- Holds a vibration probe beside a robot's claw, so that it can be pressed on a running machine. One robot in use has one; 100 a year.
- Datum: middle of the claw servo's flat bottom, z forward to the work, y away from the servo.
- The servo is 20 mm wide along z. No screw may enter it.
- The probe's hub has a socket 6 mm deep, 10.5 x 7.5 mm with rounded corners, centred at y 3.5. One 2.2 mm screw along y holds it, so that probes can be changed.
- The socket's floor must lie at z 66; the probe's face then lies near z 70.
- The claw's tips reach z 51 when open and z 72 when closed.
- Loads: 10 N pressing back along z, 5 N sideways.

With no screws allowed, the stem is glued to the servo. Glue is poor at holding a steady push, so the foot has a lip that hooks 9 mm down the servo's front side. Pressing the probe on a machine pushes that lip against the case. A 0.2 mm gap leaves room for the glue.

The foot is 14 mm wide, 2.5 mm thick and nearly 23 mm long, which covers the servo's whole width.

The bar is 10 x 7 mm with 2 mm corner rounds, 0.25 mm inside the hub's socket on each side. Five newtons sideways, 57 mm from the lip, bend it with 0.29 N m. Across its thin side that is about 4 MPa, little for PA12.

It ends at z 66, so the probe leads by some 18 mm when the claw is open. A 1.7 mm hole, 3 mm from the end, takes the hub's thread-forming screw. Printing makes bar, foot and hook in one piece.

The model, in OpenSCAD:

```openscad
// Probe stem. z along the stem from the claw servo's middle; its foot lies on the servo's bottom, at y = 0.

$fn = 96;

PILOT = 1.7;  // for 2.2 thread-forming screws in nylon
SERVO_W = 20;
PROBE_L = 66;
PROBE_SOCKET = 6;
STEM_T = 7;
eps = 0.01;


// A box between the limits, its upright edges rounded by r.
module block(x0, x1, y0, y1, z0, z1, r) {
    translate([0, 0, z0])
        linear_extrude(z1 - z0)
            hull()
                for (x = [x0 + r, x1 - r], y = [y0 + r, y1 - r])
                    translate([x, y]) circle(r);
}


difference() {
    union() {
        block(-5, 5, 0, STEM_T, 6, PROBE_L, 2);
        block(-7, 7, 0, 2.5, -SERVO_W / 2, SERVO_W / 2 + 2.7, 1);
        block(-7, 7, -9, 2.5, SERVO_W / 2 + 0.2, SERVO_W / 2 + 2.7, 1);
    }
    translate([0, STEM_T + eps, PROBE_L - PROBE_SOCKET / 2])
        rotate([90, 0, 0])
            cylinder(h = STEM_T + 2 * eps, d = PILOT);
}
```
